Street skateboard wheel, 80,000 a year, for rough pavement and smooth concrete. Working from its mid-plane and axis:

It runs on two ball bearings, 8 x 22 x 7 mm, whose inner faces are 10 mm apart, at ±5 mm. The bearings are pushed in by hand press, must stay in when the wheel is taken off, and can be changed by the rider. A spacer 11.1 mm across lies between their inner rings, which are 12.5 mm across and must turn free of the wheel.

On one side the truck's beam, up to about 23 mm across, comes within 14.8 mm of the mid-plane. On the other a 1/2 in nut needs a socket. Beyond 20 mm from the mid-plane it would stick out past the deck. Above 65 mm diameter it hits the deck when the rider leans. A landing puts 2 kN on it.

It has to roll quietly, grip a little and survive grit, so I pour it solid in polyurethane, a thermoset rubber, at 99A. After curing the tread is turned true; the bearing seats stay as moulded.

Those seats are 21.6 mm, so they stretch 0.4 mm over the bearings and hold them without a metal core. The stretch also takes up the moulding's scatter. A web 10 mm wide sets the bearings apart. Its 17 mm bore supports the outer rings and stays clear of the inner rings and spacer.

The wheel is 60 mm across, within the 65 mm that the deck allows, and 36 mm wide. Each face is dished from 31 mm down to the seat, which clears the truck's beam on one side and lets a socket reach the nut on the other. The tread is 19 mm wide, and rounded sides of 22 mm radius run from it to the faces. Both halves are alike, so the wheel can be turned round when it wears.

The part in FreeCAD (millimetres):

```python
"""Wheel."""

import math

import FreeCAD as App
import Part
from FreeCAD import Vector

WHEEL_D, WHEEL_W, TREAD_W, FACE_D, SIDE_R = 60, 36, 19, 35, 22
BEARING_W = 7
DISH_D, SEAT_D, WEB_BORE = 31, 21.6, 17  # the seat stretches over the bearing
SPACER_L = 10
HUB_W = SPACER_L + 2 * BEARING_W


def side_arc(start, end):
    chord = end - start
    sagitta = SIDE_R - math.sqrt(SIDE_R**2 - (chord.Length / 2) ** 2)
    outward = Vector(-chord.z, 0, chord.x).normalize()
    middle = (start + end) * 0.5 + outward * sagitta
    return Part.Arc(start, middle, end).toShape()


face_bottom = Vector(FACE_D / 2, 0, -WHEEL_W / 2)
face_top = Vector(FACE_D / 2, 0, WHEEL_W / 2)
tread_top = Vector(WHEEL_D / 2, 0, TREAD_W / 2)
tread_bottom = Vector(WHEEL_D / 2, 0, -TREAD_W / 2)

hub = Part.makePolygon([
    face_bottom,
    Vector(DISH_D / 2, 0, -WHEEL_W / 2),
    Vector(SEAT_D / 2, 0, -HUB_W / 2),
    Vector(SEAT_D / 2, 0, -SPACER_L / 2),
    Vector(WEB_BORE / 2, 0, -SPACER_L / 2),
    Vector(WEB_BORE / 2, 0, SPACER_L / 2),
    Vector(SEAT_D / 2, 0, SPACER_L / 2),
    Vector(SEAT_D / 2, 0, HUB_W / 2),
    Vector(DISH_D / 2, 0, WHEEL_W / 2),
    face_top,
])
profile = Part.Wire(hub.Edges + [
    side_arc(face_top, tread_top),
    Part.LineSegment(tread_top, tread_bottom).toShape(),
    side_arc(tread_bottom, face_bottom),
])

result = Part.Face(profile).revolve(Vector(0, 0, 0), Vector(0, 0, 1), 360)
Part.show(result)
```
